This is the floor of a 5-inch quadcopter frame; everything else is built up on it. Datum: the frame's centre, x across, y towards the tail.

- Four arm roots lie on top, each held and located by two M3 screws from below, at (±18.5, ±26.5) and (±10, ±35.5). Keep their play small.
- M3 posts stand at (±15.5, -69.5) and (±10, 86.5); their screws also hold skids underneath.
- Boards use 30.5 mm (M3) and 20 mm (M2) squares, centred at y = 0 and at y = 62. The M3 screws at y = 0 end in press nuts fitted from below: knurl 4.5 mm, shank 2.2 mm long.
- Two upright camera plates, 2.5 mm thick, stand at x = ±10.9, y = -75.5 on feet 7 mm long and 2.4 mm deep.
- A strap passes through the floor at x = ±6.25, y = 0.

Each motor pair lifts 30 N at y = ±72.5. Expect crashes and wet grass. We need 5,000 a year, as light as possible.

Weight and stiffness point to carbon-epoxy sheet, routed. I take 2.5 mm, which just swallows the 2.2 mm nut shanks and the 2.4 mm feet. With all the weight at the centre, 30 N x 72.5 mm = 2.2 N m bends the waist. Its 23 mm of net width there gives about 90 MPa, against 600 MPa for good sheet, so I can open windows along the whole plate. The outline swells into lobes under the arm roots.

The arm screws act as dowels, so their holes are 3.05 mm. The post holes can be 3.2 mm. Nut holes are 4.2 mm, for the knurl to bite. All of these get a 0.3 mm lead-in underneath, where screws and nuts enter.

The camera feet get slots of 7.05 x 2.6 mm. A cutter can't leave square corners, so I relieve them diagonally, which keeps a flat on all four walls.

The model, in CadQuery:

```python
"""Bottom plate."""

import math
import cadquery as cq

PLATE_T = 2.5
PLATE_CHAMFER = 0.2
CORNER_R = 0.9  # least inside radius of the windows
LEAD_IN = 0.3  # where a screw, nut or tab enters
M3_HOLE = 3.2
ROOT_HOLE = 3.05  # in arm and bottom plate: the two screws are the arm's dowels, and alone hold it within 0.65 degrees if their threads measure 2.98, 1.7 if 2.87
M2_HOLE = 2.1
NUT_HOLE = 4.2
OUTER_SCREW = (18.5, 26.5)
INNER_SCREW = (10, 35.5)
NOSE_SCREW = (15.5, -69.5)
TAIL_SCREW = (10, 86.5)
LARGE_STACK = 30.5  # flight-stack pattern 30.5 x 30.5, M3
SMALL_STACK = 20  # flight-stack pattern 20 x 20, M2
REAR_BAY_Y = 62
CAMERA_GAP = 19.3  # micro FPV camera, 19 mm body
CAMERA_PLATE_X = (CAMERA_GAP + PLATE_T) / 2
TAB_SIDE_PLAY, TAB_END_PLAY = 0.1, 0.05  # over the sheet's 0.08, and over the finish pass's 0.02 on tab and seat
RELIEF_R = 0.6
FOOT_TAB_Y = -75.5
FOOT_TAB_L = 7
BOTTOM_NOSE = [(0, -83, 12), (7, -81, 1.2), (9, -84, 1.5), (16.5, -79.5, 14), (19, -67.5, 2), (16, -64.5, 2), (16, -52, 30),
               (17, -41, 7)]
BOTTOM_LOBE = [(17, 10, 1.5), (19, 12, 2), (19, 20, 6), (25, 29, 3)]  # the same fore and aft
BOTTOM_TAIL = [(18, 40, 6), (18.5, 48.5, 2), (12.5, 53.5, 2.5), (12, 70, 1.5), (19, 75, 2), (17.5, 80, 1.5), (13.5, 82.5, 1.5),
               (13, 89, 2), (7.5, 92, 1)]
TAIL_NOTCH = [(5, 89.5, 1), (0, 89, 20)]
NOSE_WINDOW = [(1.5, -79, CORNER_R), (5.5, -78.5, 2), (9.5, -68.5, CORNER_R), (1.5, -70.5, CORNER_R)]
CHIN_WINDOW = [(2, -67, CORNER_R), (10.5, -64, CORNER_R), (11, -50.5, CORNER_R), (2, -57, CORNER_R)]
THROAT_WINDOW = [(1.5, -52, CORNER_R), (9.5, -46, CORNER_R), (2.5, -37.5, CORNER_R)]
BAY_WINDOW = [(1.5, 12, CORNER_R), (5.5, 9.5, CORNER_R), (10, 21, 1.2), (6.5, 24, 2.5), (3.5, 23, 2)]
CENTRE_WINDOW = [(0, -8, 1.2), (3, -6, 1.5), (3, 6, 1.5), (0, 8, 1.2)]
STRAP_SLOT = [(5, -5, CORNER_R), (7.5, -4.5, CORNER_R), (7.5, 4.5, CORNER_R), (5, 5, CORNER_R)]
REAR_WINDOWS = [[(1.5, 41, CORNER_R), (5.5, 43, 2), (7, 58, CORNER_R), (1.5, 56, CORNER_R)],
                [(2, 58.5, CORNER_R), (6.5, 60.5, CORNER_R), (6, 69.5, CORNER_R), (2, 68, CORNER_R)]]
TAIL_WINDOW = [(0, 69, 3), (5.5, 71.5, 1.2), (5.5, 80, 3)]
TAIL_WINDOW_END = [(4.5, 83, 1.2), (0, 84, 4)]  # the tail skid follows it


def flip(corners, x=-1, y=1):
    """The corners mirrored across the frame (x) or along it (y), in reverse order."""
    return [(x * u, y * v, r) for u, v, r in reversed(corners)]


def whole(half):
    """A half outline closed with its mirror image across the frame."""
    return half + flip([corner for corner in half if corner[0]])


def both_sides(*places):
    return [(side * x, y) for x, y in places for side in (1, -1)]


def four_corners(x, y):
    return both_sides((x, -y), (x, y))


def square(side, y=0):
    return [(u, y + v) for u, v in four_corners(side / 2, side / 2)]


def inverted(places):
    """The places as seen from below, where y runs the other way."""
    return [(x, -y) for x, y in places]


def profile(sketch, corners):
    """Draws the closed outline through the corners, each rounded with its radius."""
    points = [cq.Vector(x, y) for x, y, _ in corners]
    arcs = []
    for k, (point, (_, _, radius)) in enumerate(zip(points, corners)):
        back, on = ((points[(k + step) % len(points)] - point).normalized() for step in (-1, 1))
        half = back.getAngle(on) / 2
        reach = radius / math.tan(half)
        crown = point + (back + on).normalized() * (radius / math.sin(half) - radius)
        arcs.append((point + back * reach, crown, point + on * reach))
    start, crown, end = arcs[0]
    sketch = sketch.moveTo(start.x, start.y).threePointArc((crown.x, crown.y), (end.x, end.y))
    for start, crown, end in arcs[1:]:
        sketch = sketch.lineTo(start.x, start.y).threePointArc((crown.x, crown.y), (end.x, end.y))
    return sketch.close()


def pair(corners):
    """A window and its twin on the other side."""
    return [corners, flip(corners)]


def quartet(corners):
    return pair(corners) + pair(flip(corners, 1, -1))


ARM_SCREWS = four_corners(*OUTER_SCREW) + four_corners(*INNER_SCREW)
END_SCREWS = both_sides(NOSE_SCREW, TAIL_SCREW)


def seat(tab_length):
    """Seat for a camera plate's square tab. The corners are relieved diagonally, which leaves all four walls to bear"""
    x, y = (PLATE_T + TAB_SIDE_PLAY) / 2, (tab_length + TAB_END_PLAY) / 2
    inset = RELIEF_R * math.sqrt(2)
    return (
        cq.Workplane("XY")
        .moveTo(-x + inset, -y)
        .lineTo(x - inset, -y)
        .threePointArc((x, -y), (x, -y + inset))
        .lineTo(x, y - inset)
        .threePointArc((x, y), (x - inset, y))
        .lineTo(-x + inset, y)
        .threePointArc((-x, y), (-x, y - inset))
        .lineTo(-x, -y + inset)
        .threePointArc((-x, -y), (-x + inset, -y))
        .close()
        .extrude(PLATE_T)
    )


def bottom_plate_sketch():
    side = BOTTOM_NOSE + flip(BOTTOM_LOBE, 1, -1) + BOTTOM_LOBE + BOTTOM_TAIL
    sketch = profile(cq.Workplane("XY"), whole(side + TAIL_NOTCH))
    for window in (NOSE_WINDOW, CHIN_WINDOW, THROAT_WINDOW, STRAP_SLOT, *REAR_WINDOWS):
        for corners in pair(window):
            sketch = profile(sketch, corners)
    for corners in (*quartet(BAY_WINDOW), whole(CENTRE_WINDOW), whole(TAIL_WINDOW + TAIL_WINDOW_END)):
        sketch = profile(sketch, corners)
    return sketch


BOTTOM_HOLES = {M2_HOLE: square(SMALL_STACK) + square(SMALL_STACK, REAR_BAY_Y), M3_HOLE: square(LARGE_STACK, REAR_BAY_Y)}
STACK_NUTS = square(LARGE_STACK)

plate = bottom_plate_sketch().extrude(PLATE_T)
plate = plate.faces("<Z or >Z").edges().chamfer(PLATE_CHAMFER)

# seats of the camera plates' feet, with a lead-in on top
for x, y in both_sides((CAMERA_PLATE_X, FOOT_TAB_Y)):
    plate = plate.cut(seat(FOOT_TAB_L).translate((x, y, 0)))
plate = (
    plate.faces(">Z")
    .edges()
    .filter(
        lambda e: abs(abs(e.Center().x) - CAMERA_PLATE_X) < PLATE_T
        and abs(e.Center().y - FOOT_TAB_Y) < FOOT_TAB_L / 2 + 0.5
    )
    .chamfer(LEAD_IN)
)

for diameter, places in BOTTOM_HOLES.items():
    plate = plate.faces(">Z").workplane(origin=(0, 0, 0)).pushPoints(places).hole(diameter)

# screws and nuts enter from below
for diameter, places in ((ROOT_HOLE, ARM_SCREWS), (M3_HOLE, END_SCREWS), (NUT_HOLE, STACK_NUTS)):
    plate = (
        plate.copyWorkplane(cq.Workplane(cq.Plane((0, 0, 0), (1, 0, 0), (0, 0, -1))))
        .pushPoints(inverted(places))
        .cskHole(diameter, diameter + 2 * LEAD_IN, 90)
    )

result = plate
```
